A hand-tilted camera under the nose of a toy quadcopter must stay at any angle from level to 75 degrees down. Its two trunnions, 3 mm thick, reach 12.3 mm to each side of the middle, and each carries a 3 × 1 mm O-ring at 10.75 mm. The lower shell holds their lower halves in cheeks that start 8.8 mm from the middle. This part closes the seats from above, gives the friction and ends the downward tilt. From the middle of the tilt axis, two posts for 1.4 × 4 screws stand 14.6 mm to each side and 3 mm behind, with their tops 8 mm up. The camera sweeps a radius of 7.8 mm; two lugs on its back, 1.6 mm thick and 9.3 mm long from the axis, swing up as it tilts down. Plan for 200,000 a year and use by children.

Friction has to come from the rings, not from plastic rubbing on plastic, so the clamp's job is to set their squeeze. It is one ABS moulding: a 1 mm plate with two legs.

The plate lies on the posts, 8 mm above the axis, just clear of the camera's sweep. Each leg ends 0.05 mm above the axis, so the plate seats on its posts before the legs meet the cheeks. The leg holds the upper half of a 3.2 mm bore and a 4.7 mm groove. Between groove and trunnion the ring has (4.7 − 3) / 2 = 0.85 mm, a squeeze of 15%.

The bridge between the legs has its rear edge 1.3 mm behind the axis. At 75° the camera's lugs meet that edge, so the end stop needs no extra piece. Plate and legs come out of a plain two-part mould.

The model, in CadQuery:

```python
"""Camera clamp, drawn in the aircraft's frame: the middle of the tilt axis is at CAMERA_AT, the nose points to -y and z is up."""

import math
import cadquery as cq

WALL = 1.0
SMALL_CLEAR = 1.6
CAMERA_AT = (0, -59, 19)
CAMERA_TILT = 75
TRUNNION_D, TRUNNION_X, ORING_X, ORING_SEAT_D = 3, 12.3, 10.75, 4.7
CAMERA_BAY = (17.6, 16.2)
LUG_T = 1.6
CLAMP_Z, CLAMP_SCREWS = 27, [(-14.6, -56), (14.6, -56)]


def tapered_block(at, length, width, height, draft):
    """A block on the rectangle centred at this point, that narrows toward its far end."""
    by = 2 * abs(height) * math.tan(math.radians(draft))
    return (
        cq.Workplane("XY", origin=at)
        .rect(length, width)
        .workplane(offset=height)
        .rect(length - by, width - by)
        .loft(ruled=True)
    )


def trunnion_seats():
    """The bores of the camera's trunnions, with the grooves of their friction rings."""
    r, groove = TRUNNION_D / 2 + 0.1, ORING_SEAT_D / 2
    profile = [
        (8, 0),
        (8, r),
        (ORING_X - 0.65, r),
        (ORING_X - 0.65, groove),
        (ORING_X + 0.65, groove),
        (ORING_X + 0.65, r),
        (TRUNNION_X + 0.15, r),
        (TRUNNION_X + 0.15, 0),
    ]
    seat = (
        cq.Workplane("XY", origin=CAMERA_AT)
        .polyline(profile)
        .close()
        .revolve(360, (0, 0, 0), (1, 0, 0))
    )
    return seat.union(seat.mirror("YZ"))


def make_camera_clamp():
    """It presses the friction rings; its rear edge ends the camera's tilt."""
    _, y, z = CAMERA_AT
    tilt, (ear_x, ear_y), inner = math.radians(CAMERA_TILT), CLAMP_SCREWS[1], CAMERA_BAY[0] / 2 + 0.25
    stop = y + ((CLAMP_Z - z) * math.cos(tilt) - LUG_T / 2) / math.sin(tilt)

    plate = (
        cq.Workplane("XY", origin=(0, 0, CLAMP_Z))
        .polyline([
            (inner + 3, y - 4.6),
            (ear_x + 2, ear_y - 1.5),
            (ear_x + 2, ear_y + 2),
            (-ear_x - 2, ear_y + 2),
            (-ear_x - 2, ear_y - 1.5),
            (-inner - 3, y - 4.6),
        ])
        .close()
        .extrude(WALL, taper=1)
    )

    # The notch between the ears widens upward and runs out at the rear.
    notch_l = 8
    notch = tapered_block((0, stop + 0.03 + notch_l / 2, CLAMP_Z), 2 * (inner - 0.3), notch_l, WALL, -1)

    leg_x0, leg_x1 = inner, TRUNNION_X + 0.1
    leg = tapered_block(((leg_x0 + leg_x1) / 2, y, CLAMP_Z), leg_x1 - leg_x0, 7, z + 0.05 - CLAMP_Z, 0.6)

    screws = (
        cq.Workplane("XY", origin=(0, 0, CLAMP_Z - 1))
        .pushPoints(CLAMP_SCREWS)
        .circle(SMALL_CLEAR / 2)
        .extrude(3)
    )

    return (
        plate.cut(notch)
        .union(leg)
        .union(leg.mirror("YZ"))
        .cut(trunnion_seats())
        .cut(screws)
    )


result = make_camera_clamp()
```
